One side window of a motor's front housing isn't used as an air outlet and has to be shut.

Measured from the mounting flange, the window's centre is 85 mm back, on the housing's centre line. It is 66 mm long and 132 mm across. Four M5 threads, 10 mm deep, surround it at 84 x 186 mm. The housing is 222 mm across with its long edges rounded at 12 mm. Spanner recesses in its corners end 37 mm behind the flange, and the housing itself ends at 140 mm.

Inside, a blower raises the pressure by about 300 Pa at most. The hall is dry with occasional spray, IP23. Fitters remove the cover now and then to look at the winding. 400 a year.

The blower's pressure puts only 300 Pa x 0.0087 m² = 2.6 N on the cover, so handling sets the thickness, not strength. I use 2 mm DC01 sheet, laser-cut and left flat, with no tool to pay for. Powder coating protects it from spray.

The plate is 96 x 198 mm. That leaves 6 mm from each screw centre to the edge, enough to carry a 9.5 mm button head. It also runs exactly from the end of the spanner recesses to 133 mm, and fills the flat between the housing's rounded edges without standing over them. It overlaps the window by 15 mm along the housing and 33 mm across.

The four holes are 5.5 mm for M5, and the corners are rounded at 5 mm for the fitter's hands. IP23 does not call for a gasket here.

The part in CadQuery (millimetres):

```python
"""Side cover.

The origin is the middle of the face that lies on the housing, at the window's centre, 85 mm behind the mounting flange; x runs along the housing, z outward.
"""

import cadquery as cq

clearances = {3: 3.4, 4: 4.5, 5: 5.5, 6: 6.6, 8: 9}
cover_t = 2
side_l = 96
side_w = 198
side_r = 5
side_screws = (84, 186)


def corners(size, centre=(0, 0)):
    return [(centre[0] + i * size[0] / 2, centre[1] + j * size[1] / 2) for i, j in ((1, 1), (-1, 1), (-1, -1), (1, -1))]


def cover(length, width, r, screws, d, t):
    holes = cq.Workplane("XY").pushPoints(corners(screws)).circle(clearances[d] / 2).extrude(t)
    return cq.Workplane("XY").rect(length, width).extrude(t).edges("|Z").fillet(r).cut(holes)


result = cover(side_l, side_w, side_r, side_screws, 5, cover_t)
```
